Three pairs of infrared lamps let a small robot car see walls ahead and 45° to each side; this part holds and aims them on a circuit board. Datum is the board's top face, midway between two 2.4 mm screw holes 12 mm to each side. The board ends 6.1 mm ahead. Each pair is a 5 mm emitter, 8.6 mm long, and a 3 mm receiver, 5.2 mm long, both with a flange 0.8 mm wider. Their leads enter the board 3.6 and 6.5 mm behind three points: one 5.1 mm ahead on the centre line, and two 2.9 mm ahead, 31.3 mm to each side. No emitter light may reach its receiver directly. The lamps go in from behind before soldering. Sixty a year, indoors, with no moulds.

Stray light decides the material: ABS coloured with carbon black stops infrared, which some other black plastics let through. Printed solid and flat on its underside, one piece holds all three pods at fixed angles, which separate holders would leave to the student.

Each pod stacks its lamps, emitter at 4.2 mm and receiver at 10.8 mm above the board, with 2.4 mm of plastic between the bores. The bores are 0.2 mm wider than the lamps. A shoulder 1 mm inside the back stops each flange, so every lamp sits at the same depth. The mouths flare slightly.

The pods taper from 10.8 mm wide at the foot to 7 mm at the top, because the upper lamp is smaller. A rail 5 mm wide and 3.4 mm high joins them.

Two ears behind the rail take melted-in M2 inserts, 3 mm long. Screws from under the board hold the part down, so the soldered leads need not carry it.

CAD program (CadQuery, mm):

```python
"""Pod rail. Three tapered pods on one rail; origin on its underside, 50.4 mm behind the brief's datum; x runs ahead, y to the left."""

import cadquery as cq

SIDES = (-1, 1)  # right, left
running_play = 0.2
lead_in = 0.4
rail_from, rail_to, rail_half, rail_high = 53, 58, 32, 3.4
rail_ear_at, rail_ear_d = (50.4, 12), 5.8
rail_insert_d = 3
pod_high, pod_foot, pod_top, pod_r = 14.6, 10.8, 7, 0.8
middle_pod_at, middle_pod_length = (55.5, 0), 8
side_pod_at, side_pod_length, side_pod_angle = (53.3, 31.3), 10, 45
pods = [(*middle_pod_at, 0, middle_pod_length), *[(side_pod_at[0], s * side_pod_at[1], s * side_pod_angle, side_pod_length) for s in SIDES]]
lamp_seat = 1
lamp_flange = 0.8
emitter = dict(d=5, length=8.6, z=4.2, behind=3.6)  # T-1 3/4 lamp
receiver = dict(d=3, length=5.2, z=10.8, behind=6.5)  # T-1 lamp

rail = (
    cq.Workplane("XY", origin=(rail_from, 0, 0))
    .box(rail_to - rail_from, 2 * rail_half, rail_high, centered=(False, True, False))
    .edges(">Z and >X")
    .chamfer(pod_r)
)

ears = [(rail_ear_at[0], s * rail_ear_at[1]) for s in SIDES]
ear_rounds = cq.Workplane("XY").pushPoints(ears).circle(rail_ear_d / 2).extrude(rail_high)
ear_roots = (
    cq.Workplane("XY")
    .pushPoints([(x + rail_ear_d / 2, y) for x, y in ears])
    .rect(rail_ear_d, rail_ear_d)
    .extrude(rail_high)
)
rail = rail.union(ear_rounds.union(ear_roots))

for x, y, angle, length in pods:
    foot = cq.Sketch().rect(length, pod_foot).vertices().fillet(pod_r)
    top = cq.Sketch().rect(length, pod_top).vertices().fillet(pod_r)
    pod = (
        cq.Workplane("XY")
        .placeSketch(foot, top.moved(cq.Location(cq.Vector(0, 0, pod_high))))
        .loft()
        .translate((length / 2, 0, 0))
    )
    rail = rail.union(pod.rotate((0, 0, 0), (0, 0, 1), angle).translate((x, y, 0)))
    # Each lamp's flange stops on a shoulder; the wall between the bores keeps the emitter's light from the receiver
    for lamp in (emitter, receiver):
        bore, seat = lamp["d"] / 2 + running_play / 2, (lamp["d"] + lamp_flange) / 2 + running_play / 2
        pocket = (
            cq.Workplane("XY")
            .polyline([
                (-lamp["behind"], 0),
                (length + lead_in, 0),
                (length + lead_in, bore + 2 * lead_in),
                (length - lead_in, bore),
                (lamp_seat, bore),
                (lamp_seat, seat),
                (-lamp["behind"], seat),
            ])
            .close()
            .revolve(360, (0, 0, 0), (1, 0, 0))
        )
        rail = rail.cut(pocket.rotate((0, 0, 0), (0, 0, 1), angle).translate((x, y, lamp["z"])))

rail = rail.cut(cq.Workplane("XY").pushPoints(ears).circle(rail_insert_d / 2).extrude(pod_high))

result = rail
```
